Our gripper hangs under a robot's wrist flange and needs centring there each time it is refitted. The gripper's top plate is aluminium, 12 mm thick, with a 76 mm bore. The flange above it has a recess 80 mm across and 8 mm deep, with screw heads flush in its floor.

I want a separate part that stays with the plate and finds the recess. Bolts clamp plate and flange face to face, so the part must never hold them apart. It takes about 480 N sideways before the bolts grip. Nothing may stick out under the plate. Expect many refits in a dusty hall. One per gripper, 100 a year.

A stepped ring joins the two different bores. The lower 12 mm measures 76.08 mm and is pressed into the plate, so the ring stays there when the gripper comes off. The upper 6 mm measures 79.96 mm and slips into the 80 mm recess with 0.04 mm of play. That leaves 2 mm above it, so plate and flange always meet first.

The step between the two diameters rests on the plate's top face. It stops the ring at the right depth when it is pressed in, flush with the underside.

C45 steel resists wear over many refits better than an aluminium spigot would. The ring is turned from tube, which wastes little metal. The 68 mm bore leaves a 4 mm wall, plenty for 480 N. Chamfers of 0.8 mm at both ends lead it into plate and recess.

The part in build123d (millimetres):

```python
"""Pilot ring."""

from build123d import *

LEAD = 0.8  # lead-in chamfer of pilots and seats
SLIP = 0.04  # a pilot's clearance, off the shaft
DRIVEN = 0.08
TOOL_PILOT = 80
TOOL_PILOT_DEEP = 8
HEAD_T = 12
PILOT_RING_BORE, PILOT_SEAT, PILOT_RING_H = 68, 76, HEAD_T + TOOL_PILOT_DEEP - 2


def outline(corners, plane=Plane.XY):
    """A sketch through corners (u, v) or (u, v, radius)."""
    with BuildSketch() as sketch:
        Polygon(*[c[:2] for c in corners], align=None)
        for u, v, radius in (c for c in corners if len(c) > 2):
            fillet(sketch.vertices().sort_by_distance((u, v, 0))[0], radius)
    face = sketch.face()
    return plane * (face if face.normal_at().Z > 0 else -face)


def spun(corners):
    """A turned body about z from its (radius, z) corners."""
    revolve(outline(corners, Plane.XZ), Axis.Z)


with BuildPart() as part:  # pressed into the gripper's plate, it slips into the flange
    r, tight, slip = PILOT_RING_BORE / 2, (PILOT_SEAT + DRIVEN) / 2, (TOOL_PILOT - SLIP) / 2
    spun([(r, 0), (tight - LEAD, 0), (tight, LEAD), (tight, HEAD_T), (slip, HEAD_T), (slip, PILOT_RING_H - LEAD), (slip - LEAD, PILOT_RING_H), (r, PILOT_RING_H)])

result = part.part
```
